The moving half of an arm hinge on a folding drone. It holds the arm's tube, swings on a pin and is locked by a threaded sleeve.

Datum: x along the tube's axis from the pin, y toward the pin.
- Tube: 30 mm outside, 27 mm inside, starting at x = 12. A notch in its end, 4 mm wide and 5 mm deep, lies opposite the pin and must keep the rotor upright.
- Pin: M4, upright, at y = 22.5, between lugs 34.2 mm apart with a 0.8 mm washer on each side.
- Fixed half: a channel 34.2 mm wide. It carries thread and cone up to y = 8; this part completes them.
- Thread 43 x 4 mm, three turns from x = 13. Cone from 39.2 to 37.2 mm across, x = 33 to 48. The sleeve's bore behind it is 34.4 mm.
- Fold: 128°, stopping against a flank 19.7 mm from the fixed half's axis.
- Wires and a hose pass through the middle.
- Load: 120 N upward at x = 316.
- One shape for left and right; 4,000 a year.

So that one mould serves both hands, everything but the thread is symmetrical above and below the tube's axis. The piece is glass-filled nylon, moulded with a slide in each end.

The body is a 34 mm cylinder that lies in the channel with 0.1 mm of play all round. It runs to x = 66, so 54 mm of tube is glued in. The bore opens slightly toward its mouth, which leads the tube in and leaves room for glue. A key 3.9 mm wide enters the tube's notch and fixes the rotor's upright direction.

A spine on the pin's side carries the missing part of thread and cone, so the sleeve squeezes both halves into one round nose. The barrel is 32.6 mm high, which leaves exactly the two washers' room. Its pivot hole is cored and then drilled to 4.2 mm, because draft over that length would leave play. A heel on the barrel meets the flank at 128°. The inner mouth flares toward the pin and eases the wires round the fold.

The model, in CadQuery:

```python
"""Hinge socket."""

from math import radians, tan
import cadquery as cq

FOLD = 128
PIN_OFFSET, PIN_BORE = 22.5, 4.2
TUBE_D = 30
TUBE_BORE = 27
TUBE_FROM = 12
TUBE_KEY_W = 4
TUBE_KEY_LENGTH = 5
FIT = 0.1  # play of a slip fit
DRAFT = 1
SHANK_AF = 39.4
SHANK_TO = -6
TONGUE_R, CHANNEL_EDGE, SOCKET_LENGTH, MOUTH_D = 17, 8, 66, 27
NOSE_R, NOSE_TIP_R, CONE_FROM, NOSE_LENGTH = 19.6, 18.6, 33, 48
THREAD_D, THREAD_PITCH, THREAD_FROM, THREAD_TURNS = 43, 4, 13, 3
BARREL_D = 9
BARREL_TOP = 16.3
HEEL_LENGTH = 10
HEEL_T = 5.2
HEEL_TOP = 15


def post(d, start, end, draft=0):
    """A round boss from one point to another, d across at its start and narrowing by its draft."""
    start = cq.Vector(*start)
    way = cq.Vector(*end) - start
    if draft:
        return cq.Solid.makeCone(d / 2, d / 2 - way.Length * tan(radians(draft)), way.Length, start, way)
    return cq.Solid.makeCylinder(d / 2, way.Length, start, way)


def span(x0, x1, y0, y1):
    return [(x0, y0), (x1, y0), (x1, y1), (x0, y1)]


def coarse_thread(body, root, crest, start, turns):
    """A moulded trapezoidal thread that rises from the radius root to the radius crest."""
    foot, shoulder = (root + (crest - root) * share for share in (-0.3, 0.88))
    half = 0.45 + 0.55 * abs(crest - foot)
    for turn in range(turns):
        z = start + turn * THREAD_PITCH
        helix = cq.Wire.makeHelix(THREAD_PITCH, THREAD_PITCH, foot, cq.Vector(0, 0, z))
        tooth = (
            cq.Workplane("XZ")
            .polyline([(foot, z - half), (shoulder, z - 0.5), (crest, z), (shoulder, z + 0.5), (foot, z + half)])
            .close()
            .sweep(cq.Workplane(obj=helix), isFrenet=True)
        )
        body = body.union(tooth)
    return body


def threaded_nose():
    """The cone and coarse thread that the two halves of the hinge form together."""
    nose = (
        cq.Workplane("XZ")
        .polyline([(0, SHANK_TO), (NOSE_R, SHANK_TO), (NOSE_R, CONE_FROM), (NOSE_TIP_R, NOSE_LENGTH - 0.5), (NOSE_TIP_R - 0.5, NOSE_LENGTH), (0, NOSE_LENGTH)])
        .close()
        .revolve(360, (0, 0, 0), (0, 1, 0))
    )
    nose = coarse_thread(nose, NOSE_R, THREAD_D / 2 - 0.4, THREAD_FROM, THREAD_TURNS)
    return nose.rotate((0, 0, 0), (0, 1, 0), 90).rotate((0, 0, 0), (1, 0, 0), 65)


heel = PIN_OFFSET - SHANK_AF / 2

# the spine completes cone and thread
spine = (
    cq.Workplane("XY")
    .box(NOSE_LENGTH, 25 - CHANNEL_EDGE - 0.3, 30, centered=(False, False, True))
    .translate((0, CHANNEL_EDGE + 0.3, 0))
)
tongue = cq.Workplane("YZ").circle(TONGUE_R).extrude(SOCKET_LENGTH).faces(">X").edges().chamfer(0.5)
socket = threaded_nose().intersect(spine).union(tongue)

# one side of the hinge: barrel, web and folded stop
barrel = cq.Workplane(obj=post(BARREL_D, (0, PIN_OFFSET, 0), (0, PIN_OFFSET, BARREL_TOP), DRAFT))
web = (
    cq.Workplane("XY")
    .polyline([(0.5, 10), (6.4, 10), (6.4, 20), (3, 24.5), (0.5, 22)])
    .close()
    .extrude(BARREL_TOP - 0.6, taper=DRAFT)
)
stop = (
    cq.Workplane("XY")
    .polyline(span(0, HEEL_LENGTH, heel - HEEL_T, heel))
    .close()
    .extrude(HEEL_TOP, taper=0.6)
    .rotate((0, 0, 0), (0, 0, 1), 180 - FOLD)
    .translate((0, PIN_OFFSET, 0))
)
for piece in (barrel, web, stop):
    socket = socket.union(piece).union(piece.mirror("XY"))

socket = socket.cut(post(TUBE_D + FIT, (TUBE_FROM, 0, 0), (SOCKET_LENGTH, 0, 0)))
socket = socket.cut(post(TUBE_D + 0.8, (SOCKET_LENGTH, 0, 0), (SOCKET_LENGTH - 28, 0, 0), 0.8))  # lead-in, and room for the glue

# key for the tube's notch
key = (
    cq.Workplane("YZ", origin=(TUBE_FROM, 0, 0))
    .center(-(TUBE_D / 2 + 1 + TUBE_BORE / 2) / 2, 0)
    .rect(TUBE_D / 2 + 1 - TUBE_BORE / 2 - FIT, TUBE_KEY_W - FIT)
    .extrude(TUBE_KEY_LENGTH - 0.5, taper=DRAFT)
)
socket = socket.union(key)

socket = socket.cut(post(MOUTH_D, (TUBE_FROM, 0, 0), (0, 0, 0), -7))
socket = socket.cut(post(MOUTH_D - 6.4, (TUBE_FROM, 3, 0), (0, 3, 0), -17))  # eases the harness round the fold
socket = socket.cut(post(PIN_BORE, (0, PIN_OFFSET, -BARREL_TOP - 2), (0, PIN_OFFSET, BARREL_TOP + 2)))

result = socket
```
